A delivery robot's two drive wheels hang on separate trailing arms, and the body leans too easily when pushed sideways; this piece has to link the arms so that both wheels still rise together freely, while each millimetre of height difference between them costs about 20 N at the wheel. From the arms' common pivot axis, the wheel axles lie 98 mm behind and 30.5 mm above, and each 12 mm thick arm, its middle 146 mm from the robot's centre line, offers a level seat underneath, centred 40 mm behind and 2 mm below, with two M6 threads 17 mm apart fore and aft. The wheels move up to 15 mm each way, a brake of 50 mm radius round each axle starts 1 mm outside the arm, and 3,000 robots are built a year for indoor use.

A flat strip screwed across both seats does the job without joints: when the arms turn together it only turns with them, and when they differ it twists. I choose 32 x 4 mm with 280 mm free between the arms. One millimetre of difference gives about 18 N from twist and 3 N from bending, together close to 22 N.

The worst case is one wheel fully up and the other fully down, 18 degrees of twist. That gives 79,000 × 0.314 × 4 / 280 = 354 MPa in shear and about 390 MPa in bending, some 730 MPa combined. Mild steel would stay bent, so it is laser cut from hardened spring steel strip and powder coated.

The 6.6 mm holes end 2.7 mm inside the arms' faces, so the free length keeps its full width. The ends reach 4 mm past the arms, and the 32 mm width still clears the brake by 3 mm.

CAD program (build123d, mm):

```python
"""Anti-roll strip. Joins the arms, which rise together freely but twist it when the body leans.
The origin is the middle of its underside, on the robot's centre line, 40 behind and 6 below the arms' pivot axis; X points to the rear, Z up."""

from build123d import *

CLEAR = {3: 3.4, 4: 4.5, 5: 5.5, 6: 6.6, 12: 12.5}  # clearance holes
ARM_Y = 146
ROLL_STRIP = (32, 312, 4)
ROLL_PITCH = 17

length, width, t = ROLL_STRIP
with BuildPart() as strip:
    with BuildSketch():
        RectangleRounded(length, width, 4)
        with GridLocations(ROLL_PITCH, 2 * ARM_Y, 2, 2):
            Circle(CLEAR[6] / 2, mode=Mode.SUBTRACT)
    extrude(amount=t)

result = strip.part
```
